- Covers the nut in the middle of a robotic mower's drive wheel, and comes off without damage when the wheel is changed.
- Datum: the wheel's outer face, z 0, outward positive; mm.
- The wheel is PP. Its well is 54.0 across and 14 deep, with a groove 54.8 across between z −4.1 and −5.6.
- Round the well a raised land, 60 across, stands at z 1.5.
- Inside, the shaft's end reaches z −0.8.
- Outside, the mower's flank ends about 8 beyond the wheel's face; the cap should stay within that.
- No load but brushing along edging and hedges.
- Turns with the wheel; sun, mud and hose water.
- Two on each mower, 10,000 a year.

A snap fit needs no screw and can be levered off. The skirt is 53.8 mm across, an easy fit in the 54 mm well, and carries a bead of 54.7 mm. Going in, the bead is squeezed by 0.34 mm on the radius: 0.34 / 27 = 1.3% strain, which ASA takes again and again. Below the bead the skirt tapers as a lead-in. Above it the flank slopes too, so a lever can draw the cap out.

The rim, 62 mm across, rests on the raised land and hides the joint. The top is 2.3 mm thick and ends at z 5, inside the flank. Its underside at z 2.7 clears the shaft by 3.5 mm. The outer edge is rounded by 2 mm, so it slides along hedges and does not catch.

ASA stands the sun. The bead is an undercut, so a pair of jaws forms it in the mould.

CAD program (OpenSCAD, mm):

```openscad
// Hub cap.

$fn = 192;

CAP_R = 31;
CAP_H = 5;
WELL_R = 27;
CAP_BEAD = 0.4;
CAP_BEAD_Z = -5;

RIM_Z = 1.5;        // underside of the rim
RIM_TAPER = 0.2;    // the rim narrows by this much towards the top
TOP_FILLET = 2;
FILLET_STEPS = 24;

r = WELL_R - 0.12;
bead = [
    [r, CAP_BEAD_Z + 1.75],
    [r + CAP_BEAD + 0.06, CAP_BEAD_Z + 0.9],
    [r + CAP_BEAD + 0.06, CAP_BEAD_Z - 0.4],
    [r - 0.3, CAP_BEAD_Z - 3]
];

// Arc tangent to the flat top and the tapered side of the rim
side_angle = atan2(RIM_TAPER, CAP_H - RIM_Z);
fillet_x = CAP_R - RIM_TAPER - TOP_FILLET * (1 - sin(side_angle)) / cos(side_angle);
top_edge = [
    for (i = [0 : FILLET_STEPS])
        let (a = 90 + (side_angle - 90) * i / FILLET_STEPS)
        [fillet_x + TOP_FILLET * cos(a), CAP_H - TOP_FILLET + TOP_FILLET * sin(a)]
];

// A body of revolution about an upright axis, from (radius, z) corners.
module turned(profile) {
    rotate_extrude()
        polygon(profile);
}

turned(concat(
    [[0, CAP_H]],
    top_edge,
    [[CAP_R, RIM_Z], [r + 0.08, RIM_Z]],
    bead,
    [
        [r - 1.5, CAP_BEAD_Z - 3],
        [r - 1.7, CAP_H - 2.3],
        [0, CAP_H - 2.3]
    ]
));
```
